A small motor at 48,000 rpm turns a pump's rotor with a two-pole magnet. Its stator has six teeth in a separate yoke; design the tooth.

1. Yoke: bore 44 mm, 14 mm long. Each slot is a dovetail with 0.02 mm of room for adhesive, and its root may reach 24 mm from the axis.
2. Rotor: 23.8 mm across, moving up to 0.15 mm sideways. Keep at least 0.8 mm clear.
3. The coil comes finished, with an opening of 6.4 × 14.4 mm, and goes on before the tooth enters the yoke.
4. The tooth should gather flux over most of its 60° share, yet leave at least 2 mm to the next tooth.
5. The field alternates at 800 Hz. Peak torque on all six teeth is 0.05 N m.
6. Potted in epoxy, up to 120 °C.

Quantity: 6,000 a year.

At 800 Hz a solid tooth would heat up from eddy currents, so it is a stack of stamped NO20 sheets, bonded to 14 mm and coated under the coil with 0.1 mm of epoxy as insulation. The dovetail and the shoulders beside it are masked and stay bare, because the slot has only 0.02 mm to spare. One outline runs through the whole stack, so one die makes it.

The inner end is a shoe on a 26 mm bore, 1.1 mm clear of the rotor. It is about 10.8 mm wide at the bore, 12 mm at its back, and leaves 2.5 mm to its neighbour. A finished coil cannot pass that shoe, so it has to come over the other end. This sets the root: the dovetail widens to 6.0 mm at 24 mm radius, no more than the tooth's straight body, and the 6.4 mm coil opening clears both.

Where the tooth enters the yoke the dovetail is about 4.5 mm wide. The mechanical load there is small: 0.05 N m over six teeth at 13 mm radius is 0.6 N each, sideways. The magnet pulls harder, inward: even 1 T over the shoe's 10.8 × 14 mm would give 60 N, which is 1 N/mm² in the 4.5 × 14 mm neck, and the dovetail holds that easily. Adhesive in the slot keeps the tooth from rattling.

The model, in CadQuery:

```python
"""Motor tooth. Its coil slides on over the dovetail, before the tooth goes into the yoke."""

from math import cos, radians, sin
import cadquery as cq

SLOT_D = 44
SLEEVE_D = 24
MOTOR_GAP = 1
MOTOR_POLES = 6
MOTOR_WIDTH = 6
MOTOR_LENGTH = 14
SHOE = 1.2
SLOT_MOUTH = 2.5
ROOT_NECK = 4.2
ROOT_L = 2


def polar(r, angle):
    return r * cos(radians(angle)), r * sin(radians(angle))


def dovetail(play=0):
    neck, end = (SLOT_D / 2 - 0.5, ROOT_NECK / 2 + play), (SLOT_D / 2 + ROOT_L + play, MOTOR_WIDTH / 2 + play)
    return [(neck[0], -neck[1]), (end[0], -end[1]), end, neck]


bore = (SLEEVE_D + 2 * MOTOR_GAP) / 2

wedge = (
    cq.Workplane("XY", origin=(SLOT_MOUTH, 0, 0))
    .polyline([(0, 0), *[polar(SLOT_D, side * 180 / MOTOR_POLES) for side in (-1, 1)]])
    .close()
    .extrude(MOTOR_LENGTH)
)
neck = cq.Workplane("XY").box(SLOT_D, MOTOR_WIDTH, MOTOR_LENGTH, centered=(False, True, False))
root = cq.Workplane("XY").polyline(dovetail()).close().extrude(MOTOR_LENGTH)

result = (
    cq.Workplane("XY")
    .circle(bore + SHOE)
    .extrude(MOTOR_LENGTH)
    .intersect(wedge)
    .union(neck)
    .intersect(cq.Workplane("XY").circle(SLOT_D / 2).extrude(MOTOR_LENGTH))
    .cut(cq.Workplane("XY").circle(bore).extrude(MOTOR_LENGTH))
    .union(root)
)
```
